This part ties a bench shaker's motor and spindle together. Datum: the spindle's axis at this part's underside, y to the rear, mm.

Below, at the datum, hangs a bearing housing 55 mm across, with M5 threads on 22.5 mm radius at 45° to the axes. Its 35 mm bearing ends flush on top and must be held by the outer ring. A 21 mm pulley hub passes through; its flanges start 8 mm up, the belt, over the M5 threads, 10 mm up.

The motor, 57 mm across, hangs at (0, −66.75): spigot 25 mm, four M4 threads on 19.45 mm radius along x and y. It slides ±1.5 mm along y to tension the belt.

Everything stands on four 14 mm spacers with M6 screws, at (±22, 50) and (±38, −72). The spindle brings 243 N sideways and 15 N m of rocking, turning at 2,500 rpm. Yearly need: 600.

The pulley flanges set the thickness: they run 8 mm above the underside, so a 6 mm plate leaves them 2 mm. Mild steel is strong enough at that. The 15 N m, spread over the 122 mm between the spacer rows, gives 123 N, which bends the plate at the spindle with 123 × 72 = 8.9 N m. Beside the hole 36 mm of metal remain: 8,900 / (36 × 6² / 6) = 41 MPa.

That hole is 30 mm, wide enough for the hub and small enough to hold the bearing's outer ring. The spindle screws are countersunk, because a 5 mm cap head would reach the belt 4 mm above the plate.

The motor's spigot sits in a slot 25.3 mm wide and its screws in 5 mm slots, all with 3 mm of travel. The plate is 94 mm wide at the front, where the spacers stand outside the motor, and 66 mm at the spindle.

It is laser-cut, drilled and zinc-plated.

The model, in build123d:

```python
"""Motor plate."""

from math import cos, radians, sin
from build123d import *

CLEAR = {3: 3.4, 4: 4.5, 5: 5.5, 6: 6.6, 10: 11}  # clearance holes by thread
SINK = {4: 9, 5: 11.2, 6: 13.4}  # countersinks for ISO 10642


def ring(r, count, start=0):
    return [(r * cos(a := radians(start + 360 * k / count)), r * sin(a)) for k in range(count)]


def sides(x, y=0):
    return [(-x, y), (x, y)]


MOTOR_PILOT = 25
MOTOR_SCREWS = ring(38.9 / 2, 4)
BELT_PITCH = 3
BELT_L = 216
MOTOR_PULLEY, SPINDLE_PULLEY = (25, 28, 18), (30, 32, 21)  # teeth, flange and hub: 3000 rpm gives 2500
MOTOR_AT = (0, (BELT_PITCH * (MOTOR_PULLEY[0] + SPINDLE_PULLEY[0]) / 2 - BELT_L) / 2)
SPACERS = sides(22, 50) + sides(38, -72)
MOUNT_SIDE, MOUNT_T, MOUNT_R, MOUNT_HOLE = [(47, -96), (47, -66), (33, -52), (33, 60)], 6, 8, 30
MOUNT_SLOT, TAKE_UP = 5, 3  # the motor slides to tension the belt
BARREL_SCREWS = ring(22.5, 4, 45)


def sunk(spots, face, thread):
    with Locations(face), Locations(*spots):
        CounterSinkHole(CLEAR[thread] / 2, SINK[thread] / 2, counter_sink_angle=90)


def mount_outline():
    with BuildSketch() as outline:
        Polygon(*MOUNT_SIDE, *[(-x, y) for x, y in MOUNT_SIDE[::-1]], align=None)
        fillet(outline.vertices(), MOUNT_R)
        Circle(MOUNT_HOLE / 2, mode=Mode.SUBTRACT)
        with Locations(*SPACERS):
            Circle(CLEAR[6] / 2, mode=Mode.SUBTRACT)
        with Locations(MOTOR_AT):
            SlotCenterToCenter(TAKE_UP, MOTOR_PILOT + 0.3, rotation=90, mode=Mode.SUBTRACT)
            SlotCenterToCenter(TAKE_UP + 2 * MOTOR_SCREWS[0][0], MOUNT_SLOT, rotation=90, mode=Mode.SUBTRACT)
            with Locations(*MOTOR_SCREWS[::2]):
                SlotCenterToCenter(TAKE_UP, MOUNT_SLOT, rotation=90, mode=Mode.SUBTRACT)
    return outline.sketch


with BuildPart() as plate:
    extrude(mount_outline(), MOUNT_T)
    sunk(BARREL_SCREWS, Plane.XY.offset(MOUNT_T), 5)

result = plate.part
```
